A lubricator's drip rate is set with a screwdriver from above, by a needle that must shut off fully, keep its setting under vibration and never be blown out by air at 12 bar. Heights count from the flat top of a spout with a 1.4 mm orifice: four posts leave 4.7 mm clear around it up to 2.1 mm, a clear plastic dome has a bore that narrows from 5.1 mm across at 2.5 mm to 5.0 mm across at 8 mm, and an M4 × 0.5 thread runs from there to the dome's top at 14.5 mm. The dome can be loaded from either end before it is mounted. Light oil, 20,000 needles yearly.

Fine control needs a slim, true taper, so the needle is turned from brass and nickel plated. Its tip narrows from 1.4 to 1.1 mm over 3 mm. One turn opens about 0.11 mm² and four turns 0.41 mm². Behind the taper, a 45 degree cone shuts on the orifice's edge.

A 4.9 mm piston runs in the dome's bore. It cannot pass the M4 thread, so the needle goes in from inside and stays captive. Its shoulder meets the thread after 2 mm of lift, with the O-ring still in the bore. Air at 12 bar pushes out with only 25 N, and at least 5 mm of thread stays engaged.

The 3.5 mm groove squeezes a 1 mm O-ring by 20 to 24%, and that friction holds the setting. The screwdriver slot is 1 mm wide and deep.

CAD program (CadQuery, mm):

```python
"""Oil needle. Goes in from inside the dome: its piston can't pass the thread, and stops it with the O-ring still in the bore."""

import cadquery as cq

ORIFICE = 1.4
NEEDLE_THREAD = 4
NEEDLE_THREAD_L = 6.5
NEEDLE_L = 14.5
NEEDLE_GROOVE = (3.5, 4.3, 1.5)
NEEDLE_LIFT, NEEDLE_NECK, NEEDLE_RELIEF = 2, 3.3, 1.5
NEEDLE_SHOULDER = NEEDLE_L - NEEDLE_THREAD_L - NEEDLE_LIFT


def ring_groove(root, middle, width):
    return cq.Workplane("XY", origin=(0, 0, middle - width / 2)).circle(root).circle(root / 2).extrude(width)


NEEDLE = [(0.55, -3), (ORIFICE / 2, 0), (1.2, 0.5), (1.2, 2.5), (2.1, 2.5), (2.45, 2.8), (2.45, NEEDLE_SHOULDER)]  # metering taper, shut-off cone, piston
NEEDLE_SLOT = (1, 1)  # width, depth

needle = (
    cq.Workplane("XZ")
    .polyline([
        (0, NEEDLE[0][1]),
        *NEEDLE,
        (NEEDLE_NECK / 2, NEEDLE_SHOULDER),
        (NEEDLE_NECK / 2, NEEDLE_SHOULDER + NEEDLE_RELIEF),
        (NEEDLE_THREAD / 2, NEEDLE_SHOULDER + NEEDLE_RELIEF),
        (NEEDLE_THREAD / 2, NEEDLE_L),
        (0, NEEDLE_L),
    ])
    .close()
    .revolve(360, (0, 0, 0), (0, 1, 0))
    .cut(ring_groove(*NEEDLE_GROOVE))
)

slot = (
    cq.Workplane("XY", origin=(0, 0, NEEDLE_L))
    .rect(2 * NEEDLE_THREAD, NEEDLE_SLOT[0])
    .extrude(-NEEDLE_SLOT[1])
)

result = needle.cut(slot)
```
